Design the stand that holds the upper end of a cable loop at a robot's hip. The loop passes the hip joint in a 14 mm conduit and moves with every step. The stand feels only its pull, a few newtons.

It is fixed to the edge of an 8 mm aluminium floor that rolls with the leg. Datum: midway between two tapped M4 holes in that edge, 12 mm apart fore and aft; x outward, z up. The conduit's centre must pass x 21, z 60, pointing outward and 30° down. A cap of 10 × 30 mm, 9.5 mm thick, closes over it from above, with two 2.9 mm thread-forming screws 22 mm apart that reach 9.5 mm past the cap.

A 90 mm drive stands upright 3 mm inside the edge. The roll axis is at x −48, z 29. At 45° of roll a deck passes 90 mm from that axis, and cap and screw heads must clear it too. We build 200 a year, for indoor use.

The conduit sits 21 mm out from the edge and 60 mm above the screws, tilted by 30°. Milling that shape would take several set-ups for a part that carries a few newtons. Sintered PA12 gives it in one piece and takes thread-forming screws directly.

The foot is 7 mm thick and 22 mm wide, and lies flat on the floor's edge under two M4 screws. It rises straight past the drive and then leans outward to a 10 × 30 mm saddle that matches the cap. The half-round groove is 13.8 mm across for the 14 mm conduit, so the closed cap grips it.

The saddle is 13 mm deep, which holds the 12 mm pilot holes. Its furthest corner is about 79 mm from the roll axis, which leaves room for the cap under the deck: the cap's screw heads, 2.4 mm high, reach about 87 mm from the axis, and the deck passes at 90 mm.

CAD program (FreeCAD, mm):

```python
"""Hip clamp. Rises from the floor's edge and leads the conduit down and outward, under the deck at full roll.

z = 0 is the height of the roll axis, 29 mm above the brief's datum.
"""

import math
import FreeCAD as App
import Part
from FreeCAD import Vector

X = Vector(1, 0, 0)
Y = Vector(0, 1, 0)
Z = Vector(0, 0, 1)

PLATE = 8
YAW_OUTPUT = -34
CONDUIT_D = 14
CAP_SCREWS = [Vector(0, y, 0) for y in (-11, 11)]
HIP_SADDLE = App.Placement(Vector(21, 0, 31), App.Rotation(Y, 30))
HIP_CLAMP_SCREWS = [Vector(0, y, YAW_OUTPUT + 1 + PLATE / 2) for y in (-6, 6)]


def saddle(part, place):
    block = Part.makeBox(10, 30, 13, Vector(-5, -15, -13))
    block = block.makeFillet(2, [e for e in block.Edges if abs(e.Length - 13) < 1e-6])
    conduit = Part.makeCylinder((CONDUIT_D - 0.2) / 2, 12, Vector(-6, 0, 0), X)

    # pilot holes for thread-forming screws
    depth = math.ceil(19 - 9.5 + 1.5 * 1.1)
    pilots = [Part.makeCylinder(2.3 / 2, depth, p, -Z) for p in CAP_SCREWS]

    matrix = place.toMatrix()
    part = part.fuse(block.transformed(matrix)).removeSplitter()
    return part.cut([tool.transformed(matrix) for tool in [conduit] + pilots])


corners = [(0, YAW_OUTPUT - 1), (7, YAW_OUTPUT - 1), (7, -3), (19, 18), (11, 23), (0, 4)]
points = [Vector(x, -11, z) for x, z in corners]
arm = Part.Face(Part.makePolygon(points + points[:1])).extrude(Y * 22)
bends = [Vector(7, 0, -3), Vector(0, 0, 4)]
arm = arm.makeFillet(10, [e for e in arm.Edges if any((e.CenterOfMass - b).Length < 1e-4 for b in bends)])

part = saddle(arm, HIP_SADDLE)

# Clearance holes
part = part.cut([Part.makeCylinder(4.5 / 2, 7, p, X) for p in HIP_CLAMP_SCREWS])

result = part.removeSplitter()
Part.show(result)
```
